One side of a six-sided vacuum chamber has a door for cleaning and changing targets. This panel carries the door and closes the frame round it. Positions are from its centre, seen from outside.

- Frame behind: opening 216 x 350 mm, O-ring line 232 x 366 mm, M6 threads at (±129, ±198), (±129, 0), (0, ±200), and 5 mm dowels standing 5 mm proud at (±129, 40).
- Neighbouring panels are 12 mm thick and meet it at 120°; the chamber is 526 mm across flats outside. Plates 414 mm apart lie above and below.
- Door: flat, 232 x 340 mm, 4 kg. Its stock O-ring, 312 x 3.53 mm, must stay in the panel when the door opens.
- Hinges need M5 threads at x = -131, y = ±78 and ±136; latch keepers at x = 128, y = -162.5, -117.5, 119.5 and 164.5. Screws enter 6 mm.
- Air presses the door on with 6.5 kN.
- 30 a year.

The panel is a flat sealing face with a hole in it, so I mill it from 6061 plate, 12 mm thick like its neighbours. The side edges are mitred at 30° and stay 0.3 mm short, so that panels never touch before they seat on the frame.

The O-ring fixes the doorway. A groove line of 206 x 314 mm with 28 mm corners is 992 mm long, and the stock ring measures 991. Inside it I leave a land and open 190 x 298 mm. The groove is a dovetail: its mouth is 2.9 mm and holds the 3.53 mm cord when the door swings away. A 6.5 mm pocket lets the cutter in.

Above and below the doorway, a 26 mm lip carries the door's edge. With 6.5 kN over about 1,040 mm it sees 6.3 x 26 / (12² / 6) = 7 MPa.

The M5 threads are 8 mm deep, and their core holes leave 2.4 mm. All lie outside the frame's O-ring.

The model, in CadQuery:

```python
"""Door panel."""

from math import radians, tan
import cadquery as cq


def corners(x, y):
    return [(-x, -y), (x, -y), (x, y), (-x, y)]


def shifted(points, x, y):
    return [(u + x, v + y) for u, v in points]


PITCH = {2.5: 0.45, 3: 0.5, 4: 0.7, 5: 0.8, 6: 1, 8: 1.25, 10: 1.5, 12: 1.75}
CORE = {2.5: 2.05, 3: 2.5, 4: 3.3, 5: 4.2, 6: 5, 8: 6.8, 10: 8.5, 12: 10.2}  # tapping drills
CLEAR = {2.5: 2.9, 3: 3.4, 4: 4.5, 5: 5.5, 6: 6.6, 8: 9}
CAP_HEAD = {2.5: (4.5, 2), 3: (5.5, 2.5), 4: (7, 3), 5: (8.5, 4), 6: (10, 5), 8: (13, 6)}  # ISO 4762: head, key
GROOVE = {1.5: (2, 1.15), 2.5: (3.3, 1.9), 3.53: (4.6, 2.7)}  # cord: width, depth; 24% squeeze to a metal stop
CORD = 3.53
DOVETAIL = (6, 60)  # a groove that keeps its cord: width of the floor, angle of the flanks
APOTHEM = 263
PANEL_T = 12
FRAME_A, MITRE_LAND = APOTHEM - PANEL_T, 0.5
FRAME_H = 414
PANEL_SCREWS = corners(129, 198) + [(-129, 0), (129, 0), (0, -200), (0, 200)]
PANEL_DOWELS = [(-129, 40), (129, 40)]
DOWEL_OUT = 5
DOORWAY, DOOR_SEAL = (190, 298, 20), (206, 314, 28)
HINGE_X = -131
HINGE_YS = (-107, 107)
HINGE_SCREWS = [(0, -29), (0, 29)]
LATCH_X = 112
LATCH_YS = (-140, 142)
KEEPER_SCREWS = [(16, -22.5), (16, 22.5)]


def oblong(w, h, r):
    return cq.Sketch().rect(w, h).vertices().fillet(r)


def dovetail(seal):
    """A groove that keeps its cord, in the face at z 0."""
    (w, h, r), depth = seal, GROOVE[CORD][1]
    floor, angle = DOVETAIL
    base = cq.Workplane("XY", origin=(0, 0, -depth))
    outer = base.placeSketch(oblong(w + floor, h + floor, r + floor / 2)).extrude(depth, taper=90 - angle)
    inner = (
        cq.Workplane("XY", origin=(0, 0, -depth))
        .placeSketch(oblong(w - floor, h - floor, r - floor / 2))
        .extrude(depth, taper=angle - 90)
    )
    # where the cutter goes in
    entry = cq.Workplane("XY").center(0, -h / 2).circle((floor + 0.5) / 2).extrude(-depth)
    return outer.cut(inner).union(entry)


def side_panel():
    """A mitred panel whose outside is z 0."""
    outer, inner = (a * tan(radians(30)) - 0.3 for a in (APOTHEM - MITRE_LAND, FRAME_A))
    body = (
        cq.Workplane("XZ")
        .polyline([
            (-outer, 0), (outer, 0), (outer, -MITRE_LAND),
            (inner, -PANEL_T), (-inner, -PANEL_T), (-outer, -MITRE_LAND),
        ])
        .close()
        .extrude(FRAME_H / 2 - 0.3, both=True)
    )
    # The slip holes over dowels that are pressed into the other piece.
    dowel_seats = (
        cq.Workplane("XY", origin=(0, 0, -PANEL_T))
        .pushPoints(PANEL_DOWELS)
        .circle(5.1 / 2)
        .extrude(DOWEL_OUT + 0.5)
    )
    return (
        body.cut(dowel_seats)
        .copyWorkplane(cq.Workplane("XY"))
        .pushPoints(PANEL_SCREWS)
        .cboreHole(CLEAR[6], CAP_HEAD[6][0] + 1, 6)
    )


doorway = cq.Workplane("XY").placeSketch(oblong(*DOORWAY)).extrude(-PANEL_T)
threads = [hole for y in HINGE_YS for hole in shifted(HINGE_SCREWS, HINGE_X, y)]
threads += [hole for y in LATCH_YS for hole in shifted(KEEPER_SCREWS, LATCH_X, y)]

# Blind threads, with the core hole two pitches deeper.
panel = (
    side_panel()
    .cut(doorway)
    .cut(dovetail(DOOR_SEAL))
    .copyWorkplane(cq.Workplane("XY"))
    .pushPoints(threads)
    .hole(5, 8)
    .pushPoints(threads)
    .hole(CORE[5], 8 + 2 * PITCH[5])
)

result = panel
```
